A toy robot's visor swings 50° about its ears. This part is the pivot, the stop and the visible ear on one side. Measure x outward from the head's middle along the ear axis, in mm.

- **Head:** outer face at x 31.6 on the axis and about 28.4 at the forward hole, inner face at 27.5 on the axis and 26.5 at the forward hole. It has a hole of 5.0 on the axis and one of 3.2, 6.9 forward of it.
- **Visor cheek:** from x 31.6 to 33.2, with a pivot hole of 5.3. A slot 3.1 wide on a radius of 6.9 has ends that limit the swing. The cheek reaches about 10 from the axis.
- **Rubber ring:** 5 inside, cord 1.5, on the cheek's outer face. Squeezed lightly, it holds the visor wherever it is left.

A child may twist the visor against its stop with 0.34 N m, shared by two sides, or pull the ear with 90 N. We build 200,000 a year.

One moulding does all three jobs. It is tinted polycarbonate, tough enough for a thin stop pin and good to look at, and it is injection-moulded along its axis.

A peg of about 4.9 goes through the visor into the head and is cemented there. Beside it a 2.85 mm pin runs through the slot into the second hole, so the head backs it up behind the cheek. It has about 0.17 mm of play there on each side, so the sum takes it as held by the cap alone. Half of 0.34 N m at 6.9 mm is 25 N. At the middle of the cheek, 4.2 mm from the cap, that bends the pin, 3.05 thick at its root, with 25 x 4.2 / 2.8, about 38 MPa. Polycarbonate yields at some 60.

A shoulder 8 mm across bears on the ring at x 34.5. That leaves 1.3 mm for a 1.5 mm cord, so the squeeze is 0.2. The cap is held down while the cement sets. Its rim, 22 across, covers the cheek and stays 0.4 mm off it, so only the ring rubs. The peg is cored 2.6 to lessen the sink mark on the face. The shoulder round the core is still 2.8 mm thick behind a face of 1.6, so a faint mark may show there. The pull on the cement is to be tested.

CAD program (build123d, mm):

```python
"""Ear cap. Z is the robot's x; the stop pin lies toward X. It is held pressed on the friction ring while its cement sets."""

import math
from build123d import *

DRAFT = 1.0
RIB_DRAFT = 0.6
EAR_D = 22
EAR_X = (33.6, 38, 39.5)
EAR_PEG_D = 5
EAR_PIN = (3, 6.9)
VISOR = [(33.2, 11), (30.5, 19.5), (22.5, 30.2), (12, 36.3), (0, 38.3)]  # (x, radius about the ears)
CUT = Mode.SUBTRACT


def tan(degrees):
    return math.tan(math.radians(degrees))


def grown(points, by, least=0.0):
    """The outline (u, v, corner radius), anticlockwise, moved outward."""
    if sum(a[0] * b[1] - a[1] * b[0] for a, b in zip(points, [*points[1:], points[0]])) < 0:
        points = points[::-1]
    out = []
    for before, p, after in zip([points[-1], *points], points, [*points[1:], points[0]]):
        a, b = (Vector(p[:2]) - Vector(before[:2])).normalized(), (Vector(after[:2]) - Vector(p[:2])).normalized()
        moved = Vector(p[:2]) + Vector(a.Y + b.Y, -a.X - b.X) * (by / (1 + a.dot(b)))
        radius = max(p[2] + math.copysign(1, a.cross(b).Z) * by, least) if len(p) > 2 else 0
        if a.dot(b) < 1 - 1e-9:
            out.append((moved.X, moved.Y, radius) if radius > 0.05 else (moved.X, moved.Y))
    return out


def outline(points, plane=Plane.XY):
    with BuildSketch(plane) as sketch:
        Polygon(*[p[:2] for p in grown(points, 0)], align=None)
        for radius in dict.fromkeys(p[2] for p in points if len(p) > 2):
            corners = sketch.vertices()
            fillet([min(corners, key=lambda corner: math.dist(p[:2], (corner.X, corner.Y))) for p in points if p[2:] == (radius,)], radius)
    return sketch.sketch


def cone(at, d, low, high, draft=0.0):
    """A round feature along Z, d across at its low end."""
    plane = Plane.XY.offset(low).shift_origin((*at, low))
    if draft:
        return Solid.make_cone(d / 2, d / 2 - (high - low) * tan(draft), high - low, plane)
    return Solid.make_cylinder(d / 2, high - low, plane)


def turned(profile):
    """A body of revolution about Z from its half section (radius, z, corner radius)."""
    with BuildPart() as body:
        revolve(outline(profile, Plane.XZ), Axis.Z)
    return body.part


rim, face, tip = EAR_X
radius, seat = EAR_D / 2, VISOR[0][0] + 1.3
with BuildPart() as cap:
    add(turned([(0, tip), (0.66 * radius, tip, 0.6), (0.72 * radius, face), (radius - 0.3, face, 1.2), (radius, rim), (radius - 1.4, rim), (radius - 1.6, face - 1.4), (0.62 * radius, face - 1.4), (0.58 * radius, tip - 1.6), (0, tip - 1.6)]))
    with BuildSketch(Plane.XY.offset(tip)):
        RegularPolygon(4.6, 8, rotation=22.5)
        RegularPolygon(3.4, 8, rotation=22.5, mode=CUT)
    extrude(amount=-0.4, mode=CUT)
    add(cone((0, 0), 8, seat, tip - 1, -DRAFT))  # bears on the friction ring
    add([cone((0, 0), EAR_PEG_D - 0.12, 27, seat + 1, -RIB_DRAFT), cone((EAR_PIN[1], 0), EAR_PIN[0] - 0.15, 27, face - 0.05, -RIB_DRAFT)])
    add(cone((0, 0), 2.6, 26, tip - 1.8, RIB_DRAFT), mode=CUT)

result = cap.part
```
